Where the lead leaves a small servo, something has to keep tugs and bending away from the solder joints inside, and close the opening against dust.

The lead is a flat ribbon of three 0.9 mm wires side by side, 2.7 mm wide, and leaves level with the middle of the opening. The end wall is 1.1 mm thick. Its opening is 3.5 mm wide and 1.9 mm high, and is open at the bottom until a cap closes it, so the part can be laid in from below. Inside, the circuit board's edge stands 2.3 mm from the wall's outer face, and two screw posts leave 5.5 mm between them. Outside, 4.5 mm is free. The lead is pulled whenever someone unplugs it by the wires, and it flexes in flight. 50,000 a year.

I mould this straight onto the lead in a thermoplastic elastomer. The ribbon lies in the mould's parting face, and the material closes round all three wires with no clamp or glue.

A tug is taken by a flange behind the wall, 4.8 × 3.7 mm and 0.9 mm thick. It overlaps the opening by 0.65 mm at each side and 0.9 mm above and below, and passes between the screw posts. Its inner face is 2.1 mm from the wall's outer face, 0.2 mm short of the board.

The neck is 3.5 mm wide and 2.1 mm high. In a 1.9 mm opening it is squeezed by 0.2 mm, which shuts out dust. It is 1.2 mm long, 0.1 more than the wall, so it drops in easily. Outside, a soft block 4.6 × 2.1 mm runs 3.5 mm along the lead, so the wires don't bend sharply at the wall.

The model, in CadQuery:

```python
"""Lead relief. Moulded onto the lead. Its neck lies in the notch of the end wall, whose outer face is x = 0, and its flange behind the wall."""

import cadquery as cq

WALL = 1.1
LEAD_D = 0.9
LEAD_WEB = 0.5
RELIEF_OUT, RELIEF_W, RELIEF_H, RELIEF_R = 3.5, 4.6, 2.1, 0.4
RELIEF_NECK_W = 3.5
RELIEF_PLAY = 0.1
FLANGE_W, FLANGE_H, FLANGE_T = 4.8, 3.7, 0.9  # behind the wall


def ribbon(x, length):
    """The lead's three wires and the webs between them."""
    plane = cq.Workplane("YZ", origin=(x, 0, 0))
    lead = plane.rect(2 * LEAD_D, LEAD_WEB).extrude(length)
    for y in (0, -LEAD_D, LEAD_D):
        wire = cq.Workplane("YZ", origin=(x, y, 0)).circle(LEAD_D / 2).extrude(length)
        lead = lead.union(wire)
    return lead


neck_l = WALL + RELIEF_PLAY
back = -neck_l - FLANGE_T

relief = cq.Workplane("YZ").rect(RELIEF_W, RELIEF_H).extrude(RELIEF_OUT).edges("|X").fillet(RELIEF_R)
neck = cq.Workplane("YZ").rect(RELIEF_NECK_W, RELIEF_H).extrude(-neck_l)
flange = (
    cq.Workplane("YZ", origin=(back, 0, 0))
    .rect(FLANGE_W, FLANGE_H)
    .extrude(FLANGE_T)
    .edges("|X")
    .fillet(RELIEF_R)
)

result = relief.union(neck).union(flange).cut(ribbon(back, RELIEF_OUT - back))
```
